We need a seal between a motor's round shell and the cast conduit box on its side. It keeps splashes and dust out of the lead opening and the screw holes. Oil from a gearbox may reach it too.

Take the centre of the lead opening as datum, and measure along the shell toward the motor's front. The shell's radius is 81.5 mm. A grommet in the opening is 17 mm across. The box stands on three round feet, 10 mm across, at 19, 40 and 56 mm, which rest directly on the shell and have the screws through them. Two rails, centred 24 mm to each side of this line, also rest on the shell.

Between the rails the box has a curved sealing face, 28 mm wide, from 12 mm behind the datum to 64 mm in front of it. It is held 2.05 mm off the shell. The box's own lead hole is 19 mm across there.

The yearly quantity is 20,000.

The feet fix the gap at 2.05 mm, so thickness decides the squeeze. A 2.5 mm sheet is pressed by 0.45 mm, or 18%. The casting is stiff enough to press solid rubber evenly, and nitrile (NBR) withstands the oil. At 40 Shore A it is soft enough to follow an unmachined casting.

The gasket is cut flat on a steel-rule die and bent round the shell as the box goes on. It measures 80 × 28 mm, which covers the sealing face and runs 2 mm past each end.

Three 11 mm holes let the feet through to the shell with 0.5 mm all round. Rubber keeps its volume when squeezed, so it needs that room to bulge. A fourth hole, 19 mm across, matches the box's lead hole and clears the grommet by 1 mm.

The narrowest web, between the lead hole and the nearest foot, is 4 mm. That still seals the two from each other and doesn't tear in handling.

The part in CadQuery (millimetres):

```python
"""Box gasket. X = 0 is its middle, 26 mm in front of the lead opening's centre, and X runs toward the motor's rear."""

import cadquery as cq

M4 = (4, 0.7, 3.3)
M5 = (5, 0.8, 4.2)
SHELL_R = 81.5
LEAD_Z = 168
HOOD_L = 102
BOX_Z = 142
BOX_T = 2.5
BOX_FOOT, SADDLE_W, SADDLE_L, SADDLE_CORNER, BOX_HOLE_R = 0.5, 28, 80, 3, 9.5
BOX_FLOOR = BOX_FOOT + BOX_T
BOX_LEAD_X = LEAD_Z - BOX_Z
BOX_SCREWS, EARTH_SCREW = ((-14, BOX_FLOOR, M5), (7, BOX_FLOOR, M5)), (-30, 10.5, M4)
FEET = (*BOX_SCREWS, EARTH_SCREW)
FOOT_R = 5
BOX_GASKET_T = 2.5


def shell_sheet(length, width, corner, thickness):
    """Sheet of that outline which lies on the shell: X along the motor, Z = 0 on the shell."""
    drum = (
        cq.Workplane("YZ", origin=(-HOOD_L, 0, -SHELL_R))
        .circle(SHELL_R + thickness / 2)
        .extrude(2 * HOOD_L)
    )
    plate = cq.Workplane("XY").box(length, width, 40).edges("|Z").fillet(corner)
    middle = drum.intersect(plate).faces(">Z").val()
    outer = cq.Workplane(obj=middle.thicken(thickness / 2))
    inner = cq.Workplane(obj=middle.thicken(-thickness / 2))
    return outer.union(inner)


foot_holes = (
    cq.Workplane("XY")
    .pushPoints([(x, 0) for x, _, _ in FEET])
    .circle(FOOT_R + 0.5)
    .extrude(20, both=True)
)
lead_hole = cq.Workplane("XY").center(BOX_LEAD_X, 0).circle(BOX_HOLE_R).extrude(20, both=True)

result = (
    shell_sheet(SADDLE_L, SADDLE_W, SADDLE_CORNER, BOX_GASKET_T)
    .cut(foot_holes)
    .cut(lead_hole)
)
```
